Two motor leads, each 1.6 mm across, leave a small servo motor through a 6 mm radial hole in its aluminium end casing, and this piece keeps them off the metal and takes any pull before it reaches their soldered ends. Measured from the motor's axis, the hole runs from 10.2 to 16.5 mm; above it the leads bend apart under a cover, and they need about 2 mm of the hole's depth to do so. It may stand up to 0.5 mm into the casing. We make 2,000 motors a year for dry rooms at up to 40 °C.

The leads must be gripped, not just guided, so this is a rubber plug with two bores of 1.4 for the 1.6 leads. They stretch the bores as they go through, and the friction holds them. Chloroprene is soft enough for that and stands the motor's warmth.

The bores are 2.4 apart. That leaves 1 mm of rubber between them and about the same to the outside, so neither web tears as the leads are drawn in. The plug is 5.94 across, for a film of adhesive in the 6 mm hole, with a chamfer at its inner end to start it.

It is 4.5 long and sits from 10 to 14.5 mm from the axis. That keeps the leads off the metal down to about the casing's inside, and the 2 mm left above it is room for them to bend apart.

The part in FreeCAD (millimetres):

```python
"""Lead bush. It keeps the motor's leads off the metal, and takes a pull off their soldered ends.

Z points outward; z = 0 is the inner end, 10 mm from the motor's axis.
"""

import FreeCAD as App
import Part
from FreeCAD import Vector

LEAD_IN = 0.3
GLUE_GAP = 0.06
BUSH_D = 6
BUSH_L = 4.5
BUSH_SIDE = 1.2
BUSH_BORE = 1.4


bush = Part.makeCylinder((BUSH_D - GLUE_GAP) / 2, BUSH_L)
inner_rim = [e for e in bush.Edges if abs(e.CenterOfMass.z) < 1e-6]
bush = bush.makeChamfer(LEAD_IN, inner_rim)
for y in (-BUSH_SIDE, BUSH_SIDE):
    bush = bush.cut(Part.makeCylinder(BUSH_BORE / 2, BUSH_L + 2, Vector(0, y, -1)))

result = bush
Part.show(result)
```
